The tilt motor of a robot's wrist drives its reducer through a small belt at 1:1. The same pulley is wanted at both ends.

- Belt: T2.5, 6 mm wide, 330 mm long, over shafts 110 mm apart. Grooves to DIN 7721.
- Shafts: 8 mm, each with a 3 mm parallel key that stands 1.2 mm out of it. Neither end has a shoulder or an end screw for the pulley.
- Side rings: one of the two pulleys gets a pair, 38 mm across, 1 mm thick, with a 28 mm bore, pressed on.
- Room along the shaft: 10 mm between the reducer's cap and the cover.
- Load: 0.27 N m at the peak, reversing, at 5,300 rpm. Low inertia helps, as the motor is only 50 W.
- Dry, next to a greased reducer.
- 6,000 a year, two in each arm.

The belt's length and the shaft distance fix the teeth: 330 − 2 × 110 = 110 mm goes round the pulleys, which is 44 pitches of 2.5. The pulley is 34.5 mm across its tips. Aluminium keeps the inertia low and has an easy life, as 0.27 N m puts only about 15 N into the belt.

At 8.5 mm wide it has 6.5 mm of teeth for the 6 mm belt and a 1 mm seat for a ring at each end. There is no room for a hub, so the two M3 set screws go in through the teeth. They are 10 mm long and end below the grooves, where the belt does not touch them. One bears on the key and the other on the shaft, 90° apart.

Hobbing cuts all the grooves of a bar-turned blank together, which suits 6,000 a year. The keyway is broached, and tumbling rounds the tips to about 0.3 mm to spare the belt.

The model, in build123d:

```python
"""Wrist pulley."""

import math
from collections import namedtuple
from build123d import *

DRAFT = 1.5
SLOPE = math.tan(math.radians(DRAFT))
SLIP = 0.02  # the keyway is so much wider than the key
PITCH = {2.5: 0.45, 3: 0.5, 4: 0.7, 5: 0.8, 6: 1, 8: 1.25, 10: 1.5}
Key = namedtuple("Key", "width shaft_depth hub_depth")
KEYS = {14: Key(5, 3, 2.3), 8: Key(3, 1.8, 1.4)}  # DIN 6885 A, by the shaft's size; servo motors carry the 3 mm key on their 8 mm shafts
Bearing = namedtuple("Bearing", "bore outside width")
BEARING688 = Bearing(8, 16, 5)
PULLEY_TEETH = 44
PULLEY_D = 34.5
PULLEY_TIP = 0.3
PULLEY_BORE = 8.02
PULLEY_MODULE, PULLEY_ANGLE, PULLEY_SHIFT, PULLEY_BACKLASH = 0.8, 25, -0.82, 0.31  # the hob that cuts the standard's groove
BELT5 = 6
RIM_SEAT = 28
RIM_T = 1
Z = (0, 0, 1)
BACK, RIGHT, DOWN = (-1, 0, 0), (0, -1, 0), (0, 0, -1)
CUT = Mode.SUBTRACT
Holes = namedtuple("Holes", "at way d depth pitch reamed blind sink rise", defaults=(0, False, False, None, 0))


def tapped(at, way, size, depth, blind=True, pitch=None, sink=None, rise=0):
    return Holes(at, way, size, depth, pitch or PITCH[size], blind=blind, sink=sink, rise=rise)


def spot(place, point=(0, 0, 0)):
    return tuple((place * Pos(*point)).position)


def level(z):
    return Plane.XY.offset(z)


def outline(plane, corners):
    """A polygon; a corner's third number rounds it."""
    area = sum(a[0] * b[1] - b[0] * a[1] for a, b in zip(corners, corners[1:] + corners[:1]))
    with BuildSketch(plane) as sketch:
        Polygon(*[c[:2] for c in (corners if area > 0 else corners[::-1])], align=None)
        for u, v, radius in (c for c in corners if len(c) > 2):
            fillet(sketch.vertices().sort_by_distance((u, v, 0))[0], radius)
    return sketch.sketch


def turned(axis, profile, at=(0, 0, 0), mode=Mode.ADD):
    """Revolves corners (radius, height) about an axis through a point."""
    radial = Vector(BACK if abs(axis[2]) > 0.5 else DOWN)
    revolve(outline(Plane(at, radial, radial.cross(Vector(axis))), profile), Axis(at, axis), mode=mode)


def drum(axis, radius, start, end, at=(0, 0, 0), mode=Mode.ADD, draft=False):
    """A cylinder; with draft it narrows toward its end."""
    turned(axis, [(0, start), (radius, start), (radius - draft * SLOPE * abs(end - start), end), (0, end)], at, mode)


def block(x0, x1, y0, y1, z0, z1, mode=Mode.ADD):
    with Locations(((x0 + x1) / 2, (y0 + y1) / 2, (z0 + z1) / 2)):
        Box(abs(x1 - x0), abs(y1 - y0), abs(z1 - z0), mode=mode)


def core_depth(holes):
    """How deep the drill goes, at its full diameter, ahead of a tap or reamer."""
    return holes.depth + (2 * holes.pitch if holes.pitch else holes.reamed)


def core_size(holes):
    return round(holes.d - (holes.pitch or 0.2 * holes.reamed) + 0.01, 1)


def drilled(*patterns):
    for holes in patterns:
        r = holes.d / 2
        mouth = [(0, -holes.rise), (holes.sink[0] / 2, -holes.rise), (holes.sink[0] / 2, holes.sink[1]), (r, holes.sink[1])] if holes.sink else [(0, -holes.rise), (r, -holes.rise)]
        core, deep = core_size(holes) / 2, core_depth(holes)
        tip = [(core, holes.depth), (core, deep), (0, deep + 0.6 * core)] if holes.blind else [(0, holes.depth)]
        with BuildPart(mode=Mode.PRIVATE) as hole:
            turned(Z, [*mouth, (r, holes.depth), *tip])
        add([Plane(point, z_dir=holes.way).location * hole.part for point in holes.at], mode=CUT)


def pulley_width(belt):
    return belt + 0.5 + 2 * RIM_T


PULLEY_KEY = KEYS[BEARING688.bore]
KEYWAY_W, KEYWAY_TOP = PULLEY_KEY.width + SLIP, BEARING688.bore / 2 + PULLEY_KEY.hub_depth


def pulley_holes(belt):
    """One set screw bears on the key, the other on the shaft."""
    return [tapped([spot(Rot(0, 0, a), (PULLEY_D / 2, 0, pulley_width(belt) / 2))], inward, 3, PULLEY_D / 2 - 2, False) for a, inward in ((0, BACK), (90, RIGHT))]


def pulley_profile(belt):
    r, seat, w = PULLEY_D / 2, (RIM_SEAT + 0.07) / 2, pulley_width(belt)
    return [(seat, 0), (seat, RIM_T), (r, RIM_T), (r, w - RIM_T), (seat, w - RIM_T), (seat, w)]


belt = BELT5

pitch_r, angle, w = PULLEY_MODULE * PULLEY_TEETH / 2, math.radians(PULLEY_ANGLE), pulley_width(belt)
flank = []
for r in (pitch_r + (PULLEY_SHIFT - 1.25) * PULLEY_MODULE, PULLEY_D / 2 - PULLEY_MODULE, PULLEY_D / 2 + 0.1):
    local = math.acos(min(1, pitch_r * math.cos(angle) / r))
    half = (math.pi / 2 - 2 * PULLEY_SHIFT * math.tan(angle) + PULLEY_BACKLASH / PULLEY_MODULE) / PULLEY_TEETH + math.tan(local) - local - math.tan(angle) + angle
    flank.append((r * math.cos(half), r * math.sin(half)))
other = [(x, -y) for x, y in flank]
with BuildSketch() as groove:
    with BuildLine():
        ThreePointArc(*flank)
        ThreePointArc(*other)
        Line(flank[0], other[0])
        Line(flank[2], other[2])
    make_face()
with BuildPart() as wheel:
    with BuildSketch(level(RIM_T)) as teeth:
        Circle(PULLEY_D / 2)
        with PolarLocations(0, PULLEY_TEETH, 180 / PULLEY_TEETH):
            add(groove.sketch, mode=CUT)
        fillet(teeth.vertices().filter_by(lambda v: math.hypot(v.X, v.Y) > PULLEY_D / 2 - 0.01 and abs(v.Y) > 0.01), PULLEY_TIP)
    extrude(amount=w - 2 * RIM_T)
    drum(Z, pulley_profile(belt)[0][0], 0, w)
    drum(Z, PULLEY_BORE / 2, 0, w, mode=CUT)
    block(0, KEYWAY_TOP, -KEYWAY_W / 2, KEYWAY_W / 2, 0, w, CUT)
    drilled(*pulley_holes(belt))

result = wheel.part
```
